Two like plates form each shin of a walking robot, inner or outer, left or right. From the ankle axis, x forward and z up, each meets an ankle fork with M5 screws at z 46, x 0 and ±18, and 4 mm dowels at z 53, x ±9; a 12 mm knee shaft at (0, 350), clocked by an M4 set screw; 12 mm cylinder pins at (−33, 277) and (−2, 219), each loading the pair with 3.4 kN; and, on outer plates, a bracket with M6 bolts at (0, 265) and (0, 287) and a pressed 6 mm dowel at (0, 276), whose 3.4 kN acts upward 33 mm off its seat. Both faces carry bonded 1 mm laminate, M3 screws for a circuit board pass at z 78, x −7 and 11, and a cable clip needs an M3 thread in the front edge; at full roll the ankle's parts rise to 35 mm above its axis. Four a year.

The bracket's offset load is the hard one, because it bends the plate across its thickness. Under the laminate 7 mm of metal remains. If all the moment went one way it would give 3436 × 36.5 / 572 = 219 MPa at the bolts, too near the yield of 6061, so I take 7075-T6, 9 mm thick. In its own plane the plate is far stiffer.

The edge runs in tangents and arcs round the pivots, with radii of 18 mm at the knee and 22 and 31 mm at the pins, and narrows to the fork. It ends 37 mm above the ankle, 2 mm clear of the parts that rise there.

Both faces have the same 1 mm recess, and the holes go through, so one milled piece serves in all four places. Round the lower pin a boss of 17 mm radius stands in the recess. The fork's dowel holes are reamed to 4.03 mm to slip on, and the bracket's to 5.98 mm to grip. The set screw enters from the front edge, 30° above horizontal.

The part in CadQuery (millimetres):

```python
"""Shank plate, lying flat: x forward and y up from the ankle axis (the brief's z), z through the thickness from its middle."""

import math
import cadquery as cq

SHANK_L = 350
PITCH = {3: 0.5, 4: 0.7, 5: 0.8, 6: 1, 8: 1.25, 10: 1.5}  # ISO 261
CLEAR = {3: 3.4, 4: 4.5, 5: 5.5, 6: 6.6}  # ISO 273
DOWEL_D = 4
DOWEL_SLIP = DOWEL_D + 0.03  # reamed oversize in its mate: the play takes up what the distance of a pair scatters on the mill
M3_DEEP = 7
BEARING_BORE = 12  # GEH 12, C0 42 kN: with both cylinders of a joint stalled it takes 3.4 kN across and 2.4 kN along its axis
FORK_X = 26
FORK_SCREWS = [(-18, 46), (0, 46), (18, 46)]
FORK_DOWELS = [(-9, 53), (9, 53)]
KEY_SCREW = (4, 6)
KNEE_KEY_ANGLE = 30  # up from the shank's front
PLATE_T = 9
SKIN_T = 1
PLATE_END = 37  # from the axes of hip or ankle
BOSS_R, RING_D, RING_PAD = 17, 30, 20
PIVOT_D = 12  # GE 12, C0 28 kN: in the knee, 3.6 kN at most, and in the rod ends on the plates' pins
KNEE_LEVER = (-33, 277)
ANKLE_PITCH_PIVOT = (-2, 219)
SHANK_OUTLINE = [(FORK_X - 4, PLATE_END + 4, 4), (*ANKLE_PITCH_PIVOT, 31), (0, SHANK_L, 18), (*KNEE_LEVER, 22), (-62, 235, -20), (4 - FORK_X, PLATE_END + 4, 4)]
SHANK_RECESS = [(20, 66, 4), (22, 219, 4), (14, 322, 4), (-27, 322, 4), (-37, 301, 4), (*KNEE_LEVER, -BOSS_R), (-36, 253, 4), (-21, 66, 4)]
JUNCTION_SCREWS = [(-7, 78), (11, 78)]
FOOT_CLIP_AT = 54
SHANK_BLOCK_Z = 239
BLOCK_BOLTS, BLOCK_DOWEL = (26, 48), 37  # up from the bracket's own pin, which stands at SHANK_BLOCK_Z
BLOCK_PIN_D = 6
BLOCK_PIN_SEAT = BLOCK_PIN_D - 0.02
Z = cq.Vector(0, 0, 1)


def at(point, out=Z):
    """A workplane whose z points along out."""
    return cq.Workplane(cq.Plane(origin=point, normal=out))


def tangent(a, b):
    """The outward normal of the edge that runs anticlockwise from circle a to circle b, each (x, y, r)."""
    dx, dy = b[0] - a[0], b[1] - a[1]
    angle = math.atan2(dy, dx) - math.acos((a[2] - b[2]) / math.hypot(dx, dy))
    return cq.Vector(math.cos(angle), math.sin(angle), 0)


def outline(circles):
    """A wire that runs anticlockwise round circles (x, y, r): r = 0 is a corner, a negative r a hollow."""
    edges = []
    for a, b in zip(circles, circles[1:] + circles[:1]):
        out = tangent(a, b)
        edges.append((cq.Vector(a[0], a[1], 0) + out * a[2], cq.Vector(b[0], b[1], 0) + out * b[2]))
    wire = cq.Workplane("XY").moveTo(edges[0][0].x, edges[0][0].y)
    for (_, end), (following, _) in zip(edges, edges[1:] + edges[:1]):
        wire = wire.lineTo(end.x, end.y)
        if (following - end).Length > 1e-6:
            wire = wire.tangentArcPoint((following.x, following.y), relative=False)
    return wire.close()


SHANK_EDGE = tangent(*SHANK_OUTLINE[:2])  # the shank's front edge carries the clip for the foot's wires
SHANK_EDGE_TAP = SHANK_EDGE * (SHANK_EDGE.dot(cq.Vector(*SHANK_OUTLINE[0][:2], 0)) + SHANK_OUTLINE[0][2]) + Z.cross(SHANK_EDGE) * FOOT_CLIP_AT
KNEE_KEY = cq.Vector(math.cos(math.radians(KNEE_KEY_ANGLE)), math.sin(math.radians(KNEE_KEY_ANGLE)), 0)
KNEE_KEY_AT = cq.Vector(0, SHANK_L, 0) + KNEE_KEY * SHANK_OUTLINE[2][2]
SHANK_BOLTS = [(0, SHANK_BLOCK_Z + z) for z in BLOCK_BOLTS]
SHANK_DOWEL = (0, SHANK_BLOCK_Z + BLOCK_DOWEL)

pivots = [KNEE_LEVER, ANKLE_PITCH_PIVOT]
holes = [
    (CLEAR[6], SHANK_BOLTS),
    (CLEAR[5], FORK_SCREWS),
    (CLEAR[3], JUNCTION_SCREWS),
    (BLOCK_PIN_SEAT, [SHANK_DOWEL]),
    (DOWEL_SLIP, FORK_DOWELS),
    (BEARING_BORE, [(0, SHANK_L)]),
    (PIVOT_D, pivots),
]

# A plate about z = 0, recessed on both faces for its skins, with a ringed boss at each pivot.
plate = outline(SHANK_OUTLINE).extrude(PLATE_T / 2, both=True)
field = outline(SHANK_RECESS).moveTo(*ANKLE_PITCH_PIVOT).circle(BOSS_R).extrude(SKIN_T)
rings = (
    cq.Workplane("XY")
    .pushPoints(pivots)
    .circle(RING_D / 2)
    .pushPoints(pivots)
    .circle(RING_PAD / 2)
    .extrude(SKIN_T)
)
for z in (-PLATE_T / 2, PLATE_T / 2 - SKIN_T):
    plate = plate.cut(field.translate((0, 0, z))).cut(rings.translate((0, 0, z)))
for d, points in holes:
    plate = plate.copyWorkplane(at((0, 0, PLATE_T / 2))).pushPoints(points).hole(d)

plate = plate.copyWorkplane(at(KNEE_KEY_AT, KNEE_KEY)).pushPoints([(0, 0)]).hole(KEY_SCREW[0], SHANK_OUTLINE[2][2])

# A blind thread, with its core hole running on.
plate = (
    plate.copyWorkplane(at(SHANK_EDGE_TAP, SHANK_EDGE))
    .pushPoints([(0, 0)])
    .cboreHole(round(3 - PITCH[3], 1), 3, M3_DEEP, M3_DEEP + 2.5 * PITCH[3])
)

result = plate
```
